This piece carries the whole front end of a small robot car, 8 mm above the floor. Datum: x forward from the rear axle, y left from the middle.

Standing on it:
- wheel pivots at (89, ±16.5), rack posts at (80, ±9) and a gear pin at (73, 0), all on 3 mm studs that must be placed exactly;
- a steering shaft with a 2 mm turning foot at (99, 0), and a sensor with 2.06 mm pegs at (99, ±4.5);
- M3 screws at (107, ±12.5) and (43, ±17);
- a motor whose 6.2 mm rear boss just dips into the top face at (53, 0).

From below, M3 screws with 5.7 mm heads, and then their key, must pass through at (96.5, ±11.6).

At full lock the tyres come within about 18.5 of the middle, near x = 71 and x = 107. The gearbox ends at x = 38.3. The wheels push up with 20 N together while the gear pin holds the piece down. 3,000 a year, clear to look through.

All the positions lie in one plane, so a flat plate of clear acrylic does the job. It is laser-cut, then reamed in one jig, because the studs set gear and rack positions.

The stud holes are 3.03. The shaft's foot runs in a 2.1 hole, and the sensor's pegs share that size. Screws get 3.2, the motor's boss 7.2, and the two key holes are 6.2.

The outline follows the tyres. It is 28 wide round x = 73 and 34 wide ahead of the pivots, so that both tyres swing past; it widens to 42 at the pivots.

Thickness comes from the 20 N. The lever from the pivots to the gear pin is 16, so the moment is 320 N·mm. Less the pin's hole, the section is 25 wide. At 3 thick its modulus is 37.5 mm³ and the stress 8.5 MPa. At 2 thick it would be 19 MPa, more than I want beside a hole in acrylic.

The part in CadQuery (millimetres):

```python
"""Steering plate."""

import math
import cadquery as cq

WHEELBASE = 89
PLAY = 0.1
SHAFT_D = 2
RUN_BORE = SHAFT_D + PLAY
PLATE_T = 3
M3_CLEAR = 3.2
LOCATING = 0.03
MID_POST = (43, 17)
MODULE = 0.5
IDLER_TEETH = 64
STEER_TEETH = 40
LOCK = 33
KINGPIN_Y = 16.5
ARM_L = 9
STEER_X = 99
IDLER_X = STEER_X - MODULE * (STEER_TEETH + IDLER_TEETH) / 2
CAN_X = 53
CAN_BOSS_D = 6.2
STUD_D = 3
GUIDE_AT = (80, 9)
ACCESS_D = 6.2
POT_PEG_Y = 4.5
SENSOR_POST = (107, 12.5)


def both_sides(x, y):
    return [(x, -y), (x, y)]


def polar(r, degrees):
    return r * math.cos(math.radians(degrees)), r * math.sin(math.radians(degrees))


def about(centre, r, degrees):
    return centre[0] + polar(r, degrees)[0], centre[1] + polar(r, degrees)[1]


def rounded_plate(corners, thickness):
    """A plate through corners (x, y, radius)."""
    body = cq.Workplane("XY").polyline([c[:2] for c in corners]).close().extrude(thickness)
    for x, y, radius in corners:
        if radius:
            body = body.edges(cq.selectors.NearestToPointSelector((x, y, thickness / 2))).fillet(radius)
    return body


def symmetric(half):
    """The corners of an outline from those of its left half."""
    return half + [(x, -y, r) for x, y, r in reversed(half)]


CAN_AT, IDLER_AT, STEER_AT, KINGPINS = (CAN_X, 0), (IDLER_X, 0), (STEER_X, 0), both_sides(WHEELBASE, KINGPIN_Y)
ARM_PINS = [about(kingpin, ARM_L, -LOCK) for kingpin in KINGPINS]

half = [(121, 23, 2), (118.5, 23, 1), (111.5, 17, 3), (95, 17, 2), (92, 21, 3), (86, 21, 3), (81, 14, 4), (67, 14, 8), (58, 19, 16),
        (47, 21.3, 6), (39, 21.3, 3.5)]
plate = (
    rounded_plate(symmetric(half), PLATE_T)
    .faces(">Z").workplane(origin=(0, 0, 0))
    .pushPoints(both_sides(*MID_POST) + both_sides(*SENSOR_POST))
    .hole(M3_CLEAR)
    .pushPoints(KINGPINS + both_sides(*GUIDE_AT) + [IDLER_AT])  # reamed for the studs
    .hole(STUD_D + LOCATING)
    .pushPoints(both_sides(STEER_X, POT_PEG_Y) + [STEER_AT])  # reamed for the potentiometer's pegs and the shaft's foot
    .hole(RUN_BORE)
    .pushPoints([CAN_AT])  # clears the motor's rear bearing
    .hole(CAN_BOSS_D + 1)
    .pushPoints(both_sides(*ARM_PINS[1]))  # the inner arm's screw and its key pass here, at either lock
    .hole(ACCESS_D)
)

result = plate
```
